When someone shoves a robot's screen head, its tilt must end on a solid stop, and this is the fixed half, needed 120 times a year. It sits on a level aluminium face, 40 mm wide, on top of the neck, which reaches from 37 mm before the neck's axis to 23 mm behind it; four M4 threads lie 14.5 mm to each side and 12.5 mm before and behind that axis. Leads leave an 18 mm bore there. The tilt axis runs crosswise, 24 mm before the neck's axis and 14 mm below the face. The head's two jaws close on the part from above and below, between 39 and 52 mm before the neck's axis, in a slot 22 mm wide. They bring 13 N m about the tilt axis downward, or 10 N m upward.

The jaws need a stiff tongue, the face needs a plate, and both can lie in one plane. So this is a flat piece cut from 6 mm steel, with no bend or weld.

The plate is 40 × 38 mm, with four 4.5 mm holes and a 20 mm eye that stands clear of the leads. The tongue is 20 mm wide, which leaves 1 mm each side in the slot, and ends 52 mm from the neck's axis.

The upward load decides the thickness, because the face can't support the tongue then. About 24 mm from the tilt axis, 10 N m is 415 N. At the tongue's root, 29 mm back, that makes 12 N m over 20 × 6² / 6 = 120 mm³, or 100 MPa. S235 carries this with more than twofold reserve. Radii of 3 mm ease the root's corners.

The screw holes are drilled after laser cutting, and the part is tumbled and zinc plated.

The part in FreeCAD (millimetres):

```python
"""Stop finger. Screwed flat on top of the neck; its tongue meets the jaws, and the leads pass through its eye."""

import FreeCAD as App
import Part
from FreeCAD import Vector

CLEAR = {2.5: 2.9, 3: 3.4, 4: 4.5, 5: 5.5, 6: 6.6}
POST_BORE = 18
BARREL_L = 40
FINGER_T = 6
FINGER_W = 20
FINGER_L = 52
FINGER_HOLES = (29, 25)


def grid(width, length, x=0, y=0):
    """The four corners of a rectangle about x, y."""
    return [(x + i * width / 2, y + j * length / 2) for i in (-1, 1) for j in (-1, 1)]


def holes(d, points):
    """Round holes through the finger's thickness."""
    return [Part.makeCylinder(d / 2, FINGER_T + 2, Vector(x, y, -1)) for x, y in points]


def upright(shape):
    """The edges that run through the thickness."""
    return [e for e in shape.Edges if e.BoundBox.ZLength > FINGER_T / 2]


width, length = BARREL_L, BARREL_L - 2
plate = Part.makeBox(width, length, FINGER_T, Vector(-width / 2, -length / 2, 0))
plate = plate.makeFillet(4, upright(plate))
tongue = Part.makeBox(FINGER_W, FINGER_L, FINGER_T, Vector(-FINGER_W / 2, -FINGER_L, 0))

part = plate.fuse(tongue).removeSplitter()
part = part.makeFillet(3, [e for e in upright(part) if abs(abs(e.CenterOfMass.x) - FINGER_W / 2) < 0.1])
part = part.cut(holes(POST_BORE + 2, [(0, 0)]) + holes(CLEAR[4], grid(*FINGER_HOLES)))

result = part
Part.show(result)
```
